Two columns, 166 mm apart, guide the height-adjustable nozzle of a filling machine. Heights are from the column's lower end.

Two aluminium blocks with 25.1 mm bores hold it at 0 to 20 and 70 to 90, each with an M8 set screw. The head plate that ties the columns together lies at 695. A tapped end piece, made to suit, is welded on and takes the last 12 mm below it. The carriage has plain plastic bushes, bore 25.15 and 15 long, which run anywhere between 340 and 685.

The carriage weighs about 4 kg and hangs 105 mm in front. An operator may lean on the top with 50 N, and it should give no more than 2 mm. Product splashes are wiped off. We need 600 columns a year.

A tube does this better than a bar: 25 x 2 mm weighs 0.8 kg where solid steel weighs 2.7. It is 304 against splashes, sawn to 683 mm, which leaves 12 for the welded-on plug.

The free height above the upper block is 605 mm. With I = 9628 mm⁴ each, two columns under 50 N at the top bend 50 · 605³ / (3 · 193 000 · 2 · 9628) = 1.0 mm. The carriage's weight, 4 N m, adds about 0.2 mm. Stress from the push is some 20 MPa.

Tube as drawn isn't round or true enough for bushes with 0.15 mm of play, so I start from 25.4 and grind it to 25 over its whole length. The top bush runs about 2 mm past the tube onto the plug, so that weld has to be dressed flush. There are no holes or flats: the blocks grip it anywhere.

CAD program (build123d, mm):

```python
"""Column."""

from functools import cache
from build123d import *

COLUMN_D = 25
MAST_TOP = 1385
MAST_BLOCK_ZS = (700, 770)
MAST_BLOCK_T = 20
COLUMN_WALL, COLUMN_PLUG_H = 2, 12
COLUMN_Z = MAST_BLOCK_ZS[0] - MAST_BLOCK_T / 2
CUT = Mode.SUBTRACT


@cache
def make_column():
    with BuildPart() as column:
        with BuildSketch():
            Circle(COLUMN_D / 2)
            Circle(COLUMN_D / 2 - COLUMN_WALL, mode=CUT)
        extrude(amount=MAST_TOP - COLUMN_PLUG_H - COLUMN_Z)
    return column.part


result = make_column()
```
